The main gear pin of a small servo stands in a glass-filled nylon deck, and this bush anchors its lower end. From the deck's floor, a steel gear rides on the bush at 0.15 mm above, the pin's end lies 0.85 mm below, and the deck itself ends at 1.2 mm below, where it is open, so nothing else stops the pin from sinking. The pin is a hardened needle roller, nominally 1.2 mm but sold up to 0.01 mm under size, and at stall it pushes sideways here with 40 N. Yearly need: 30,000.

The pin has to be held by grip alone, and nylon would creep and let go. A metal bush keeps its grip, and free-cutting brass C360 can be turned, knurled, drilled, reamed and parted off in one set-up.

The bore is 1.18 mm, 0.02 mm under the pin's nominal size. A roller at the bottom of its tolerance still finds 0.01 mm, less whatever the bore itself runs over. That makes the bore the one size to watch: a drill this small can cut more than 0.01 mm over, and such a roller would then sink. So the bore is reamed after drilling, to between 1.17 and 1.18 mm, and gauged, which leaves every roller 0.01 to 0.03 mm of grip.

Outside, the bush is 3.6 mm across and 1.0 mm long. With 0.85 mm of that in the deck, 40 N presses on the nylon at 40 / (3.6 × 0.85) = 13 MPa. The remaining 0.15 mm stands proud as a brass thrust face for the gear, and 0.35 mm of deck is left below as a ledge.

A chamfer leads the pin in at the top, and a short taper leads the bush into its seat. The knurl grips the nylon.

The part in build123d (millimetres):

```python
"""Deck bush."""

from build123d import *

LEAD_IN = 0.2
MIDDLE_PIN_D = 1.2
PIN_GRIP = 0.02
DECK_BUSH = (3.6, 1.0, MIDDLE_PIN_D - PIN_GRIP)
BUSH_TAPER = 0.06
BUSH_TAPER_L = 0.12
UP = (Align.CENTER, Align.CENTER, Align.MIN)
DOWN = (Align.CENTER, Align.CENTER, Align.MAX)


def cut_lead_in(diameter, size=LEAD_IN):
    """Chamfers the mouth of a seat that reaches up from the current location."""
    Cone(diameter / 2 + size, diameter / 2 - size, 2 * size, align=UP, mode=Mode.SUBTRACT)


def pin_bush(outside, length, bore):
    """The pin enters at z = 0; the other end leads into the seat."""
    with BuildPart() as bush:  # the knurl outside is drawn plain
        Cylinder(outside / 2, length - BUSH_TAPER_L, align=UP)
        with Locations((0, 0, length)):
            Cone(outside / 2, outside / 2 - BUSH_TAPER, BUSH_TAPER_L, align=DOWN)
        Hole(bore / 2)
        cut_lead_in(bore)
    return bush.part


result = pin_bush(*DECK_BUSH)
```
